Needed: 100,000 a year of a bearing liner for the pivot of a skateboard's steering axle.

- **Datum:** the centre of the pivot's ball, z along the bore toward its mouth.
- **Housing:** a drilled blind bore in cast aluminium, 17.5 mm across. It ends in a 118° cone with its tip at z = −9.5; the rim is at z = 6. The liner may not stand above the rim.
- **Pivot:** an aluminium pin 11.9 mm across with a hemispherical end. Its straight part runs to z = 8.5. It swings up to 9.7° from the bore's axis and must bear only on its ball.
- **Load:** 1,360 N in a landing, about 13° off the axis.
- **Fitting:** pushed in by hand or with a light press, and it must not fall out before the pivot arrives.
- **Surroundings:** water and grit, no grease, and constant small knocks.

The liner has to cushion knocks and run dry, so it is injection moulded in TPU. The landing spreads over the ball's 111 mm² as about 12 MPa.

The outside follows the drilled bore, cone included, so the load goes straight into the housing. It is 17.6 mm across, 0.1 mm over the bore. Six small ribs stand out to 18.0 mm; the bore squashes them, which holds the liner with little pressing force.

Inside, a 12.2 mm spherical seat gives the ball 0.15 mm of play a side. Above it the bore flares at 10°, just more than the pin's 9.7° swing, so the straight part never levers on the mouth. The flare also lets the mould's core draw out. It thins the wall to about 1.5 mm at the rim, where no load falls; beside the ball's middle the wall is about 2.6 mm.

The part in FreeCAD (millimetres):

```python
"""Pivot cup."""

from math import cos, radians, sin, tan
import FreeCAD as App
import Part
from FreeCAD import Vector

PIVOT_D, PIVOT_L = 11.9, 8.5
SOCKET_D, SOCKET_RIM, SOCKET_TIP, DRILL_POINT = 17.5, 6, 9.5, 118  # rim and tip from the centre of the ball
PIVOT_PLAY, CUP_GRIP, CUP_FLARE = 0.3, 0.1, 10  # the flare clears the leg, which swings 9.7 degrees at full steer
CRUSH_RIBS, CRUSH_R, CRUSH = 6, 1, 0.25  # ribs round the cup, which the baseplate's bore squeezes flat

ORIGIN, Z_AXIS = Vector(0, 0, 0), Vector(0, 0, 1)


def socket(d, height):
    """The shape of the drilled seat of the pivot cup, about the centre of the pivot's ball."""
    tip = Vector(0, 0, -SOCKET_TIP)
    profile = Part.makePolygon([
        tip,
        Vector(d / 2, 0, d / 2 / tan(radians(DRILL_POINT / 2)) - SOCKET_TIP),
        Vector(d / 2, 0, height),
        Vector(0, 0, height),
        tip,
    ])
    return Part.Face(profile).revolve(ORIGIN, Z_AXIS, 360)


ball_r = (PIVOT_D + PIVOT_PLAY) / 2
ball_end, ball_mid = radians(-CUP_FLARE), radians(-(90 + CUP_FLARE) / 2)
flare = radians(90 - CUP_FLARE)
bottom = Vector(0, 0, -ball_r)
middle = Vector(ball_r * cos(ball_mid), 0, ball_r * sin(ball_mid))
end = Vector(ball_r * cos(ball_end), 0, ball_r * sin(ball_end))
top = end + Vector(PIVOT_L * cos(flare), 0, PIVOT_L * sin(flare))
pivot_profile = Part.Wire([
    Part.Arc(bottom, middle, end).toShape(),
    Part.makeLine(end, top),
    Part.makeLine(top, Vector(0, 0, top.z)),
    Part.makeLine(Vector(0, 0, top.z), bottom),
])
pivot = Part.Face(pivot_profile).revolve(ORIGIN, Z_AXIS, 360)

cup_h = SOCKET_RIM + SOCKET_TIP
body = Part.makeCylinder((SOCKET_D + CUP_GRIP) / 2, cup_h, Vector(0, 0, -SOCKET_TIP))
rib = Part.makeCylinder(CRUSH_R, cup_h, Vector(-(SOCKET_D / 2 + CRUSH - CRUSH_R), 0, -SOCKET_TIP))
ribs = [rib.rotated(ORIGIN, Z_AXIS, i * 360 / CRUSH_RIBS) for i in range(CRUSH_RIBS)]

cup = body.multiFuse(ribs).removeSplitter().rotated(ORIGIN, Z_AXIS, 180 / CRUSH_RIBS)
cup = cup.common(socket(2 * SOCKET_D, 2 * SOCKET_RIM)).cut(pivot)

result = cup
Part.show(result)
```
